The hook block that hangs under a cargo drone has two 3 mm steel side plates, held apart by cross pins. This part keeps a side plate on the end of a pin. Datum: the pin's axis and the plate's outer face.

- The pin's 16 mm spigot passes through a 16.3 mm hole in the plate and ends 0.2 mm below the outer face. It has an M8 thread.
- The plate is about 77 mm wide at the narrowest place where a cap sits.
- The 85 kg load goes from plate to spigot; this part only stops the plate from working off sideways.
- Nothing should stick out to snag a sling.
- Four per block, 480 a year, used outdoors.

Since the spigot carries the load, the cap needs only to be wider than the 16.3 mm hole and to lie flat. A turned disc of 6061, tumbled and anodised, does that without adding much weight to the hook.

It is 55 mm in diameter, which leaves 11 mm of side plate on each side at the narrowest place, and 6 mm thick. The spigot ends 0.2 mm short of the plate's face, so the cap bears on the plate and clamps it against the pin's shoulder.

Thickness follows from the screw. An M8 countersunk head is about 5 mm high, and the 18 mm countersink is 4.75 mm deep, with 1.25 mm of 8.5 mm bore left under it. The head therefore ends flush. A 2 mm chamfer round the outer edge lets a sling slide over it.

CAD program (CadQuery, mm):

```python
"""Pin cap."""

import cadquery as cq

PIN_CAP = (55, 6)

# Half sections of (radius, height), revolved about z.
CAP_SINK = [(9, PIN_CAP[1]), (4.25, PIN_CAP[1] - 4.75), (4.25, 0)]
PIN_CAP_OUTSIDE = [(PIN_CAP[0] / 2 - 2, PIN_CAP[1]), (PIN_CAP[0] / 2, PIN_CAP[1] - 2), (PIN_CAP[0] / 2, 0)]


def make_pin_cap():
    return (
        cq.Workplane("XZ")
        .polyline(PIN_CAP_OUTSIDE + CAP_SINK[::-1])
        .close()
        .revolve(360, (0, 0), (0, 1))
    )


result = make_pin_cap()
```
